Hub for a wheel that throws table tennis balls at up to 7,000 rpm. A soft tread, 55 mm across and 14 mm wide, will be moulded onto it and must stay on even if its bond fails.

Measure from the wheel's middle plane, minus toward the motor.
- Motor front face at −11.2. Its knurled 2.3 mm shaft reaches to +5.5 and should locate the wheel along the axis. Torque 0.008 N m running, 0.045 at its peak.
- The motor hangs on a plate whose near face is at −8.7. Two M2.5 screws with 5 mm heads hold it, 16 mm apart, and have to be driven with the wheel already on.

A worn wheel should come off the shaft again. Two per machine, 20,000 a year.

The tread has to be locked as well as bonded. The hub therefore ends in a T-shaped rim, 43 mm across, 9 mm wide and 2 mm thick, that the tread can close round. Twelve 2.6 mm holes in the web below let it grow through from side to side.

Glass-filled nylon is stiff enough for a 2.4 mm web, and suitable soft grades bond to it. The mould parts through the middle of the web, so both sides draw freely.

The boss is 7 mm across. Its bore is moulded small, then drilled and reamed to 2.28 mm, because the press fit has only 0.02 mm of interference. The bore has a floor at +5.5: pressing until the shaft meets it puts the wheel in place without a gauge. A 1.6 mm hole through the floor lets a pin push the shaft out again.

Two 6 mm holes, 16 mm apart, pass the motor's screws and the driver.

CAD program (CadQuery, mm):

```python
"""Wheel hub. +z points away from the motor. The shaft is pushed out again through the hole in the bore's floor."""

import cadquery as cq

WHEEL_HUB_D = 43
HUB_WEB, HUB_RIM_W, HUB_RIM_T, TREAD_BORE, TREAD_KEYS, TREAD_KEY_D = 2.4, 9, 2, 31, 12, 2.6  # the tread closes round the rim, through the web
MOTOR_SHAFT = 2.3
MOTOR_HOLES = 16
WHEEL_BORE, WHEEL_SEAT, HUB_END = MOTOR_SHAFT - 0.02, 5.5, 8  # reamed, and pressed onto the knurl until the shaft meets its floor


def tread_keys():
    """Holes in the hub's web, under its rim."""
    r = WHEEL_HUB_D / 2 - HUB_RIM_T - TREAD_KEY_D / 2 - 0.3
    return (
        cq.Workplane("XY", origin=(0, 0, -HUB_WEB / 2))
        .polarArray(r, 0, 360, TREAD_KEYS)
        .circle(TREAD_KEY_D / 2)
        .extrude(HUB_WEB)
    )


def hub_rim():
    """The section of the rim and of the web that the tread covers."""
    r, half = WHEEL_HUB_D / 2, HUB_RIM_W / 2
    upper = [(TREAD_BORE / 2, HUB_WEB / 2), (r - HUB_RIM_T - 0.1, HUB_WEB / 2), (r - HUB_RIM_T, half), (r - 0.1, half)]
    return [*upper, (r, 0), *[(x, -z) for x, z in reversed(upper)]]


bore = WHEEL_BORE

web, end = HUB_WEB / 2, HUB_END
mouth = WHEEL_BORE / 2 + 0.4
boss = [(mouth, -WHEEL_SEAT), (bore / 2, 1.5 * (mouth - bore / 2) - WHEEL_SEAT), (bore / 2, WHEEL_SEAT), (0.8, WHEEL_SEAT), (0.8, end), (3.3, end), (3.5, web)]
hub = (
    cq.Workplane("XZ")
    .polyline([*boss, *hub_rim()[1:-1], (3.5, -web), (3.4, -WHEEL_SEAT)])
    .close()
    .revolve(360, (0, 0), (0, 1))
)

# the rim's corners
hub = (
    hub.edges("%CIRCLE")
    .filter(lambda e: abs(abs(e.Center().z) - HUB_RIM_W / 2) < 0.01)
    .fillet(0.5)
)
# the boss's roots on the web
hub = (
    hub.edges("%CIRCLE")
    .filter(lambda e: abs(abs(e.Center().z) - web) < 0.01 and abs(e.radius() - 3.5) < 0.01)
    .fillet(0.8)
)

# the motor's screws go in through the two large holes
screw_holes = (
    cq.Workplane("XY", origin=(0, 0, -web))
    .pushPoints([(-MOTOR_HOLES / 2, 0), (MOTOR_HOLES / 2, 0)])
    .circle(3)
    .extrude(HUB_WEB)
)

result = hub.cut(tread_keys()).cut(screw_holes)
```
